Four pneumatic grippers on a robot's hand need one plate that holds them and feeds them air. Measure from the centre of the bracket's front face, 74 mm square, y across and z up. The bracket has M4 threads at y ±27, z ±19 and one sealed air outlet at y -10, z 33. The grippers are Ø36, at y ±80, z ±55 on the plate's front. Each has two M3 threads 13 mm either side in y, and an air port 12 mm nearer the middle in z, sealed by a 4 x 1 mm O-ring. A loaded gripper weighs about 0.15 kg and sees 3 g. Air is at 4 bar. The whole tool counts against a 2 kg payload, so weight matters; 1000 a year.

Two grippers on one side weigh 2 x 0.15 x 3 x 9.81 = 8.8 N at 3 g, about 43 mm beyond the bracket. That is 0.4 Nm, which hardly stresses a 10 mm plate, so flatness and weight decide. It is milled from ground 6061 tooling plate on both sides and anodised.

Four hoses would be loose and in the way. Instead, channels 4 mm wide and 4 deep are milled in the back, from the bracket's outlet to all four ports. An 11 mm wide step, 1.05 mm deep, takes a glued lid flush with the back, and leaves about 3 mm of channel.

Gripper screws enter from the back in wells 3.5 mm deep, so they don't stand against anything there. The M4 screws are countersunk in front.

To save weight the outline is cut back between the grippers, with two windows of 45 x 54 mm and ten round pockets that leave a 2 mm floor. The plate measures 258 x 156 mm overall.

The model, in FreeCAD:

```python
"""Carrier plate. x points forward from the middle of the bracket's back, so the bracket's front face and the plate's back lie at x = 74."""

import math
import FreeCAD as App
import Part
from FreeCAD import Vector


def on_x(x, spots):
    return [Vector(x, y, z) for y, z in spots]


FRONT = Vector(1, 0, 0)
BACK = Vector(-1, 0, 0)
CLEAR = {2.5: 2.9, 3: 3.4, 4: 4.5, 5: 5.5, 6: 6.6}
SINK_HEAD = 2.24  # ISO 10642 head, in screw diameters
SEAL_RECESS = (6.3, 0.8)
BRACKET = 74
AIR_PORT = (-10, 33)
CARRIER_PLATE_T = 10
CARRIER_SCREWS = [(y, z) for y in (-27, 27) for z in (-19, 19)]
CARRIER_QUARTER = [(108, 31, -6), (117, 49, 12), (111, 60, 18), (45, 70, 8), (29, 54, -8)]
CARRIER_HALF = CARRIER_QUARTER + [(-y, z, r) for y, z, r in CARRIER_QUARTER[::-1]]
CARRIER_OUTLINE = CARRIER_HALF + [(-y, -z, r) for y, z, r in CARRIER_HALF]
CARRIER_WINDOW_Y, CARRIER_WINDOW = 60.5, (45, 54, 7)
STATIONS = [(y, z) for y in (-80, 80) for z in (55, -55)]
GRIPPER_SCREWS = 13
GRIPPER_PORT = 12
GRIPPER_PORTS = [(y, z - math.copysign(GRIPPER_PORT, z)) for y, z in STATIONS]
CHANNELS = [((0, -35), (0, 35)), ((0, 35), AIR_PORT)] + [(AIR_PORT if y < 0 < z else (0, math.copysign(35, z)), (y, z)) for y, z in GRIPPER_PORTS]
CHANNEL_W, CHANNEL_DEPTH, LID_W, LID_T, GLUE_GAP = 4, 4, 11, 1, 0.05
PLATE_FRONT = BRACKET + CARRIER_PLATE_T
GRIPPER_SPOTS = [(y + side * GRIPPER_SCREWS, z) for y, z in STATIONS for side in (-1, 1)]
# kind, spots, up, d, depth
CARRIER_PLATE_CUTS = {
    "bracket screws": ("sink", on_x(PLATE_FRONT, CARRIER_SCREWS), FRONT, 4, CARRIER_PLATE_T),
    "seal recesses": ("recess", on_x(PLATE_FRONT, GRIPPER_PORTS), FRONT, *SEAL_RECESS),
    "ports": ("drill", on_x(PLATE_FRONT, GRIPPER_PORTS), FRONT, 3.4, CARRIER_PLATE_T - 3),
    "lightening pockets": ("recess", on_x(BRACKET, [(y, z) for y in (-112, 112) for z in (-57, 57)]), BACK, 27, 8),
    "inner pockets": ("recess", on_x(BRACKET, [(out * y, z) for out in (-1, 1) for y, z in ((21, 0), (51, 61), (51, -61))]), BACK, 22, 8),
    "gripper screw wells": ("recess", on_x(BRACKET, GRIPPER_SPOTS), BACK, 6.3, 3.5),
    "gripper screw holes": ("drill", on_x(BRACKET + 3.5, GRIPPER_SPOTS), BACK, CLEAR[3], CARRIER_PLATE_T - 3.3),
}


def outline(circles):
    """The face inside a ring of circles and their tangents, anticlockwise."""
    discs = [(Vector(BRACKET, y, z), r) for y, z, r in circles]
    runs, edges = [], []
    for (a, ra), (b, rb) in zip(discs, discs[1:] + discs[:1]):
        lean = App.Rotation(FRONT, math.degrees(math.asin((ra - rb) / (b - a).Length)))
        way = lean.multVec((b - a).normalize())
        out = Vector(0, way.z, -way.y)
        runs.append((a + out * ra, b + out * rb, way, b, abs(rb)))
    for (start, end, way, centre, radius), (following, _, next_way, _, _) in zip(runs, runs[1:] + runs[:1]):
        middle = centre + (way - next_way).normalize() * radius
        edges.append(Part.LineSegment(start, end).toShape())
        edges.append(Part.Arc(end, middle, following).toShape())
    return Part.Face(Part.Wire(edges))


def rounded(centre, width, height, radius):
    """The circles of a rectangle with round corners."""
    u, v = width / 2 - radius, height / 2 - radius
    return [(centre[0] + a, centre[1] + b, radius) for a, b in ((-u, -v), (u, -v), (u, v), (-u, v))]


def cut_tool(kind, at, up, d, depth):
    if kind == "sink":
        sink = (SINK_HEAD * d - CLEAR[d]) / 2
        head = Part.makeCone(SINK_HEAD * d / 2, CLEAR[d] / 2, sink, at, -up)
        return head.fuse(Part.makeCylinder(CLEAR[d] / 2, depth - sink, at - up * sink, -up))
    return Part.makeCylinder(d / 2, depth, at, -up)


def machine(shape, cuts):
    """Takes a table of round features out of a shape."""
    for kind, spots, up, d, depth in cuts.values():
        shape = shape.cut([cut_tool(kind, at, up, d, depth) for at in spots])
    return shape


def channels(width, depth):
    """The air channels in the carrier plate's back, from the bracket's port to the four grippers."""
    runs = [outline([(*a, width / 2), (*b, width / 2)]).extrude(FRONT * depth) for a, b in CHANNELS]
    ends = [Part.makeCylinder(width / 2 + 1, depth, at, FRONT) for at in on_x(BRACKET, CHANNELS[0])]
    return runs[0].multiFuse(runs[1:] + ends).removeSplitter()


def carrier_windows():
    return [outline(rounded((y, 0), *CARRIER_WINDOW)).extrude(FRONT * CARRIER_PLATE_T) for y in (-CARRIER_WINDOW_Y, CARRIER_WINDOW_Y)]


part = outline(CARRIER_OUTLINE).extrude(FRONT * CARRIER_PLATE_T)
part = part.cut(carrier_windows())
part = part.cut(channels(LID_W, LID_T + GLUE_GAP))
part = part.cut(channels(CHANNEL_W, CHANNEL_DEPTH))
part = machine(part, CARRIER_PLATE_CUTS)

result = part.removeSplitter()
Part.show(result)
```
